Beside the foot of our spraying robot stands a peg that setting gauges hook over. A gauge has a 32.5 mm eye and must sit anywhere within the first 50 mm above the pad. Fitters drop it on from above, often without seeing the peg. The pad is steel, 30 mm thick, with an M16 thread right through it, and its top face is your datum. Allow for a sideways knock of 500 N at the peg's top. Metal dust settles on everything there. 400 a year.

A gauge needs a true cylinder low down and an easy start at the top. So the peg is 32 mm across for the first 52 mm, narrows in a cone to 26 mm at a height of 60 mm, and stays 26 mm up to 80 mm. The thinner end enters a 32.5 mm eye with 6.5 mm to spare, and the square corners are chamfered 1.4 mm. The cone guides the eye the rest of the way down. A plain step in its place would be 3 mm wide and its chamfer would take only the outer 1.4 mm, so an eye that leans on the thin end, 3.25 mm off centre, would catch on the 1.6 mm flat that is left.

It is turned from C45 bar in one piece with its M16 shank, which reaches 24 mm into the pad. A relief 12.8 mm across under the shoulder lets the thread run out and the shoulder pull down flat. If a knock ever lifted that shoulder, the relief would carry it alone, with a lever of 85 mm down to its foot: 500 N × 85 mm / 206 mm³ = 206 MPa, which C45 stands.

There are no flats, so it is tightened with a strap wrench. Blackening is enough in a dry booth.

CAD program (CadQuery, mm):

```python
"""Locator."""

import cadquery as cq

LEAD_IN = 1.4
LOCATOR_D = 32
LOCATOR_H = 80

# A cone between the two diameters leads a gauge's eye down, where a step would catch it.
LOCATOR = [
    (0, -24),
    (16 / 2 - LEAD_IN, -24),
    (16 / 2, -24 + LEAD_IN),
    (16 / 2, -5 - LEAD_IN),
    (16 / 2 - LEAD_IN, -5),
    (12.8 / 2, -5),
    (12.8 / 2, 0),
    (LOCATOR_D / 2 - LEAD_IN, 0),
    (LOCATOR_D / 2, LEAD_IN),
    (LOCATOR_D / 2, 52),
    (LOCATOR_D / 2 - 3, 60),
    (LOCATOR_D / 2 - 3, LOCATOR_H - LEAD_IN),
    (LOCATOR_D / 2 - 3 - LEAD_IN, LOCATOR_H),
    (0, LOCATOR_H),
]

result = cq.Workplane("XZ").polyline(LOCATOR).close().revolve(360, (0, 0), (0, 1))
```
